The water pipe of a firefighting robot rests on two of these members, which carry the nozzle's recoil across the hull floor toward the side walls.

- Hull floor: 3 mm aluminium sheet, 534 mm clear between the walls, with a 3 mm inside radius along both.
- Pipe saddle: stands on the middle of the member, 80 mm across the hull and 15 mm along it. Two M8 screws come up through the floor, 32 mm to each side of the centre plane.
- Room: the pipe's underside is 21 mm above the floor.
- Equipment is held down by M4 screws at 187 and 77 mm left of centre, and 60 and 176 mm right of it.
- Load at the saddle: up to 1.9 kN down or 0.7 kN up.
- Water lies on the floor at times.
- 400 a year.

This is a beam with a load in the middle, and the height under the pipe is limited, so I use solid flat bar, 50 × 15 mm. At 526 mm long it stops 4 mm short of each wall and clears the bend radius.

Taken as resting on its ends alone, without help from the floor, it sees about 219 N·m at the saddle screws. There the 10 mm holes leave 40 mm of width, so the stress is 219,000/(40 × 15²/6) = 146 MPa. 6061-T6 yields near 275. A 10 mm bar would reach 328 MPa and fail.

Welding softens this alloy to a yield of about 110 MPa, and right beside the saddle the bar still sees 950 × 223/(50 × 15²/6) = 113 MPa. So it is stitched to the floor only along the last 130 mm at each end, where the stress is at most 950 × 130/(50 × 15²/6) = 66 MPa. The M8 holes are 10 mm, which gives the saddle room to settle. The four M4 holes are tapped right through. Sawing, drilling in a jig and tapping are all it needs; the coat goes on after welding.

The model, in CadQuery:

```python
"""Cross member."""

import cadquery as cq

SIDES = (-1, 1)
PLATE = 3
HULL_Y = 270
WALL_Y = HULL_Y - PLATE
MEMBER_W = 50
MEMBER_H = 15
MEMBER_Y = WALL_Y - 4
SADDLE_SCREW_Y, SADDLE_HOLE = 32, 10
BATTERY_Y = (-202, -62)
BATTERY_MID = sum(BATTERY_Y) / 2
LEG_Y = [BATTERY_MID + s * 55 for s in SIDES]  # the converter stands here on the front member, and the battery's tray on the rear one
MOUNT_Y = (60, 176)  # rubber mounts of the electronics box


def make_cross_member():
    return (
        cq.Workplane("XY")
        .box(MEMBER_W, 2 * MEMBER_Y, MEMBER_H, centered=(True, True, False))
        .faces(">Z")
        .workplane(origin=(0, 0, 0))
        .pushPoints([(0, s * SADDLE_SCREW_Y) for s in SIDES])
        .hole(SADDLE_HOLE)
        .faces(">Z")
        .workplane(origin=(0, 0, 0))
        .pushPoints([(0, y) for y in (*LEG_Y, *MOUNT_Y)])
        .hole(4)
    )


result = make_cross_member()
```
